- The upright pin on which a glazing robot's lifting head swings by hand, 90 degrees each way.
- Datum: the middle of the pin's length.
- Head side: two 20 mm plates with 40.05 mm bores, their inner faces 82.1 mm above and below the datum. The pin must turn with these plates.
- Boom side: a tube with two plain bushes, 40 mm bore and 40 mm long, centred 58 mm above and below the datum.
- Separate washers carry the weight along the axis.
- Load: 2.9 kN·m of tipping moment from an 800 kg pane and the head while the pin is plumb. With the head locked aside and the pin tilted level, 33 kN across the pin at the upper plate instead.
- It goes in from above, and must come out again for new bushes.
- Rain and dust, with slow and occasional movement.
- 150 a year.

The moment reaches the pin as 15.7 kN at each plate, 184 mm apart, and leaves as 25 kN at each bush. The pin bends most at a bush: 15.7 kN x 34 mm = 0.54 kN·m, or 86 MPa in a 40 mm round. Locked aside and tilted level, it sees 33 kN x 34 mm = 1.1 kN·m, or about 180 MPa. Wear matters more than strength, so it is quenched and tempered 42CrMo4, turned and ground to 39.95 mm.

The shank is 204.2 mm long, just across both plates. A 55 mm head, 8 mm thick, stops it from above. The lower end has an M10 thread for a screwed cap, so the pin can be drawn again.

A flat is cut 5 mm into the head's edge. It stands beside a small bar on the plate, so the pin turns with the head and moves only in its bushes.

A shallow relief under the head gives the grinding wheel a run-out, and a 1 mm chamfer leads the pin into the bushes.

The part in FreeCAD (millimetres):

```python
"""Swivel pin."""

import math
import FreeCAD as App
import Part
from FreeCAD import Vector

X, Y, Z = Vector(1, 0, 0), Vector(0, 1, 0), Vector(0, 0, 1)

THICK = 20
SHIM = 1  # as drawn; packs of 0.1 to 2 set the tail pads, the swivel and the taper bearings
SLIP = 0.05  # off a shaft that runs in a bush, and over a hole that is bored for a pin
LEAD = 1  # lead-in chamfers
RELIEF_W, RELIEF_T, RELIEF_R = 4, 0.6, 0.8  # undercut at a ground pin's head
PITCH = {3: 0.5, 4: 0.7, 5: 0.8, 6: 1, 8: 1.25, 10: 1.5, 12: 1.75, 16: 2, 20: 2.5, 24: 3, 30: 3.5}
CAPS = {40: (55, 8, 10), 30: (45, 7, 10), 20: (30, 5, 6), 16: (30, 5, 6)}  # pin: head and cap diameter, thickness, screw
CAP_THREAD = {16: (29, 38), 10: (22, 28), 6: (15, 19)}  # depth of thread and of its hole
HEAD_FLAT = 5
KINGPIN_TUBE_L, THRUST_T = 156, 3
YOKE_Z = KINGPIN_TUBE_L / 2 + THRUST_T + SHIM + 0.1


def end_thread(shape, z, inward, screw):
    thread, hole = CAP_THREAD[screw]
    return shape.cut([
        Part.makeCylinder(screw / 2, thread, Vector(0, 0, z), inward),
        Part.makeCylinder((screw - PITCH[screw]) / 2, hole, Vector(0, 0, z), inward),
    ])


def pin_profile(d, length):
    """The half section (r, z) of the pin, ready to revolve about z."""
    head, t, _ = CAPS[d]
    r, half = (d - SLIP) / 2, length / 2
    neck = r - RELIEF_T
    shaft = [(0, -half), (r - LEAD, -half), (r, LEAD - half), (r, half - RELIEF_W), (neck, half - RELIEF_W / 2), (neck, half - RELIEF_R)]
    cap = [(neck + RELIEF_R, half), (head / 2, half), (head / 2, half + t - LEAD), (head / 2 - LEAD, half + t), (0, half + t), (0, -half)]
    shaft = [Vector(a, 0, b) for a, b in shaft]
    cap = [Vector(a, 0, b) for a, b in cap]
    k = RELIEF_R * (1 - math.sqrt(0.5))
    relief = Part.Arc(shaft[-1], Vector(neck + k, 0, half - k), cap[0]).toShape()
    return Part.Face(Part.Wire(Part.makePolygon(shaft).Edges + [relief] + Part.makePolygon(cap).Edges))


d, length = 40, 2 * (YOKE_Z + THICK)
head, t, screw = CAPS[d]
flat_x = head / 2 - HEAD_FLAT

pin = pin_profile(d, length).revolve(Vector(0, 0, 0), Z, 360)
pin = end_thread(pin, -length / 2, Z, screw)
pin = pin.cut(Part.makeBox(head - flat_x, 2 * head, t, Vector(flat_x, -head, length / 2)))

result = pin.removeSplitter()
Part.show(result)
```
